Two L-shaped halves, joined at opposite corners, form the upper of two telescoping housings round a robot's lift. This half has one long side and one end. Heights are above the floor with the lift at zero; it travels from −25 to +179 mm. Datum: housing's middle.
- The fixed lower housing measures 459 × 783 mm outside. Its ends reach z = 595 and its long sides z = 616. The two must always overlap, with 1 mm glide felt between.
- The base's cover tops out at z = 350; a 25 mm finger gap must remain.
- The half hangs by M6 screws into spacers at y = ±330, z = 701, on its long side.
- The deck's tub has its floor at z = 607, open for 486 mm across and 804 mm lengthwise.
- People lean on the walls.
- Keep it light: the robot's payload depends on it.

The lower edge has a narrow window. Above z = 416 the overlap is lost at the top of the lift; below z = 400 the finger gap closes. I set it at 405.

The walls are 1.5 mm aluminium, about a third of steel's weight, and need help against leaning hands. The lower edge is folded into an open hem, 12 mm high and 6 mm thick, which also gives the felt its seat, 1.5 mm clear of the lower housing. The long side's top edge is turned in by 15 mm at z = 648. At the bottom of the lift this flange still passes 5.5 mm over the lower housing.

Two tapered ears rise from the long side to the screws, with 6.6 mm holes. The end wall stops at z = 612, just inside the tub. Outside, the housing measures 476 × 800 mm and fits the tub's opening. Laser cutting and bending make all of this from one sheet.

CAD program (OpenSCAD, mm):

```openscad
// Rear upper housing. Hangs from the lift's track by two ears, and slides over the lower housing; a flange between the ears stiffens its long side.

$fn = 96;
eps = 0.01;

HIGH_PIN = 702;
TRACK_H = 45;
LUG_H = 21.5;
TRACK_TOP = HIGH_PIN + LUG_H;
THIN = 1.5;
HOUSING_R = 2;
HOUSING_FLANGE = 15;
RELIEF = [2, 5];
UPPER_X = 238;
UPPER_Y = 400;
UPPER_Z = 405;
UPPER_SIDE_TOP = 648;  // inside the tub, 5.5 over the lower housing at the bottom of the lift
UPPER_FLANGE_Y = 270;
HEM = 12;
HEM_SHORT = 12;
EAR_Y = 330;
EAR_Z = TRACK_TOP - TRACK_H / 2;
TUB_Z = 607;
HEM_T = 4 * THIN;
GLIDE_LENGTHS = [2 * (UPPER_Y - HEM_SHORT), 2 * (UPPER_X - HEM_SHORT)];

fold = UPPER_Z + HEM_T / 2 + THIN / 2;
knee = UPPER_SIDE_TOP - RELIEF[1];

// A rectangle left of and below the origin, rounded at the origin.
module rounded_corner(across, down, r) {
    hull() {
        translate([-r, -r]) circle(r);
        translate([-across, -down]) square([across, down - r]);
        translate([-across, -down]) square([across - r, down]);
    }
}

// The section of a bent sheet: its outer corner is at the origin, r is the inside radius.
module folded(across, down, t, r) {
    difference() {
        rounded_corner(across, down, r + t);
        translate([-t, -t]) rounded_corner(across, down, r);
    }
}

// One side and one end; two of them are welded at opposite corners.
module housing_section(x, y) {
    translate([x, y]) folded(2 * x, 2 * y - THIN, THIN, HOUSING_R);
}

module slot(length, width) {
    hull()
        for (side = [-1, 1])
            translate([0, side * (length - width) / 2]) circle(d = width);
}

// The section of an open hem, inside a wall whose outside lies at face.
module hem(face) {
    translate([face - HEM_T / 2, UPPER_Z + HEM])
        difference() {
            slot(2 * HEM, HEM_T);
            slot(2 * (HEM - THIN), HEM_T - 2 * THIN);
            translate([-HEM_T / 2 - eps, 0]) square([HEM_T + 2 * eps, HEM + eps]);
        }
}

// An ear's outline around y = 0, with its pin hole.
module ear(r = 8) {
    top = EAR_Z + 12;
    half = (90 + atan((45 - 15) / (top - TUB_Z))) / 2;
    difference() {
        hull() {
            translate([-45, TUB_Z]) square([90, eps]);
            for (side = [-1, 1])
                translate([side * (15 - r / tan(half)), top - r]) circle(r);
        }
        translate([0, EAR_Z]) circle(d = 6.6);
    }
}

union() {
    translate([0, 0, fold])
        linear_extrude(TUB_Z + 5 - fold) housing_section(UPPER_X, UPPER_Y);

    // hems along the side and the end
    rotate([90, 0, 0])
        linear_extrude(GLIDE_LENGTHS[0], center = true) hem(UPPER_X);
    rotate([90, 0, 90])
        linear_extrude(GLIDE_LENGTHS[1], center = true) hem(UPPER_Y);

    // raised side, and the flange along its top
    translate([UPPER_X - THIN, -EAR_Y, TUB_Z])
        cube([THIN, 2 * EAR_Y, knee - TUB_Z]);
    rotate([90, 0, 0])
        linear_extrude(2 * UPPER_FLANGE_Y, center = true)
            translate([UPPER_X, UPPER_SIDE_TOP])
                folded(HOUSING_FLANGE, UPPER_SIDE_TOP - TUB_Z, THIN, HOUSING_R);

    for (y = [-EAR_Y, EAR_Y])
        translate([UPPER_X - THIN, y, 0])
            rotate([90, 0, 90])
                linear_extrude(THIN) ear();
}
```
